Sizes in mm: x from the deck's centre plane, z from the ground, y from the guide's middle.
- Keeps a 1,000-wide pallet in line on a roller deck, and covers the rollers' ends and chains. One on each side.
- Side beam: upright web, inner face at x 681, top at z 912, 1,485 long. M6 screws come through it at z 888, y ±140, ±420 and ±700.
- Roller tops at z 893; their spindles reach up to z 865 at the web, and one bracket there to 867.
- Chains beside the web reach z 890.
- Two M12 sensors stand upright at x 660, y ±682.5; on the other side their two reflectors do, on the same studs.
- Sideways thrust of a pallet: 5.1 kN over its 1,200 length.
- It must come off with hand tools, so that rollers can be lifted out.
- Weather, knocks from pallets, bare hands.
- 60 a year.

One folded section can be both fence and cover. From the web it runs inward at z 912 to x 510, then turns down in a 15 lip. Two guides leave 1,020 between them, so a pallet has 10 on each side. The lip ends 4 above the rollers.

Alone, this cover would be open toward the middle. Between two rollers there is a gap of 64, through which a hand could reach under the lip to the chains, 115 away. So an upright sheet of 2 mm S235 closes the chains' side along the guide. It is welded under the top plate of that side's guide, so that it comes off with it and the rollers still lift out: inner face at x 619, from z 909 down to z 834, 2 above the chain guard's edge, with slots 44 wide from its bottom up to z 877 for the rollers' 40 necks. The ends of the rollers' tubes, 3 away, cover the slots. The chains' spring clips must face the web, as the sheet stands only about 2.5 from the nearest pins. The other side has no chains, and its guide goes without the sheet.

Past the guide's end at y 742 the chains run on under the tail's cheek, where a hand can reach them in the same way. The cheek's designer is asked for a cover in line with this sheet, 240 long up to the deck's end, and closed there across to the web, as the last chain stops only about 40 short of that open end. It must come off, since the rollers there slide out toward the tail, and it must be in place before the deck runs.

At the web a 44 skirt hangs down to z 868, just over the spindles and the bracket. Six 8.7 holes in it take pressed-in M6 nuts, so the screws come from outside and the guide lifts straight off.

The material is 3 mm S235, laser-cut and folded twice. A pallet's thrust bends the lip by at most 5,100 x 15 / (1,200 x 3² / 6) = 43 MPa, which S235 bears easily, and the top plate passes it on to the web.

S355 is often too hard for the pressed-in nuts: common steel ones need a sheet of at most about 150 HB, and S355 runs from about 140 to 185, S235 from about 105 to 150. A nut that turns in its hole would keep the guide from coming off. The nuts are pressed in before the upright sheet is welded on, while the press still reaches them.

Screw and sensor holes are symmetrical about the middle, so the same folded piece, turned round and left without the upright sheet, makes the guide for the other side. The model below is the one for the chains' side. Its cut edges are broken for the sake of hands.

CAD program (CadQuery, mm):

```python
"""Side guide. Centred on y = 0. It covers the rollers' ends and chains, and its inner lip holds the pallet across."""

import cadquery as cq

PANEL = {size: size + 0.3 for size in (12, 16, 20, 22, 30, 32)}  # holes for fittings with a lock nut; 22.3 is that of IEC 60947-5-1
DECK_U = 685
DECK_T = 4
DECK_TOP = 912
DECK_FRONT = -535
DECK_BACK = 950
WEB_U = DECK_U - DECK_T
DECK_Y = (DECK_FRONT + DECK_BACK) / 2
GUIDE_U, GUIDE_T, GUIDE_LIP, GUIDE_SKIRT, GUIDE_SCREW_Z, GUIDE_NUT_HOLE = 510, 3, 15, 44, 888, 8.7  # side guides, for a pallet 1000 wide; of S235, soft enough for the pressed-in nuts
GUIDE_SCREWS = [DECK_Y + (k - 2.5) * 280 for k in range(6)]
PHOTO_EYE_U, PHOTO_EYE_YS = 660, (DECK_FRONT + 60, DECK_BACK - 60)
CHAIN_SIDE = True  # False leaves off the upright sheet, for the side without chains
SHEET_U, SHEET_T, SHEET_FOOT = 619, 2, 834  # upright sheet between the rollers' tubes and their chains
ROLLER_Z, NECK_SLOT = 855, 44  # the slots clear the rollers' necks of 40
ROLLER_YS = [-422 + k * 11 * 12.7 for k in range(10)]  # the rollers under the guide, 11 chain links apart

end, top = DECK_BACK - DECK_Y, DECK_TOP - GUIDE_T

section = [
    (WEB_U, DECK_TOP - GUIDE_SKIRT),
    (WEB_U, DECK_TOP),
    (GUIDE_U, DECK_TOP),
    (GUIDE_U, DECK_TOP - GUIDE_LIP),
    (GUIDE_U + GUIDE_T, DECK_TOP - GUIDE_LIP),
    (GUIDE_U + GUIDE_T, top),
    (WEB_U - GUIDE_T, top),
    (WEB_U - GUIDE_T, DECK_TOP - GUIDE_SKIRT),
]
piece = (
    cq.Workplane("XZ")
    .polyline(section)
    .close()
    .extrude(end, both=True)
    .edges("|Y and >>Z[-2]")  # inside of the bends
    .fillet(GUIDE_T)
    .edges("|Y and >Z")  # outside of the bends
    .fillet(2 * GUIDE_T)
)

nut_holes = (
    cq.Workplane("YZ", origin=(WEB_U, 0, 0))
    .pushPoints([(y - DECK_Y, GUIDE_SCREW_Z) for y in GUIDE_SCREWS])
    .circle(GUIDE_NUT_HOLE / 2)
    .extrude(10, both=True)
)
photo_eye_holes = (
    cq.Workplane("XY", origin=(0, 0, DECK_TOP))
    .pushPoints([(PHOTO_EYE_U, y - DECK_Y) for y in PHOTO_EYE_YS])
    .circle(PANEL[12] / 2)
    .extrude(10, both=True)
)
piece = piece.cut(nut_holes).cut(photo_eye_holes)

if CHAIN_SIDE:  # drawn in y and z; its slots are open at the bottom, so that the guide lifts off
    slot_height = ROLLER_Z + NECK_SLOT / 2 - SHEET_FOOT
    sheet = (
        cq.Workplane("YZ", origin=(SHEET_U, 0, 0))
        .moveTo(0, (SHEET_FOOT + top) / 2)
        .rect(2 * end, top - SHEET_FOOT)
        .extrude(SHEET_T)
    )
    slots = (
        cq.Workplane("YZ", origin=(SHEET_U, 0, 0))
        .pushPoints([(y - DECK_Y, SHEET_FOOT) for y in ROLLER_YS])
        .slot2D(2 * slot_height, NECK_SLOT, 90)
        .extrude(SHEET_T)
    )
    piece = piece.union(sheet.cut(slots))

result = piece
```
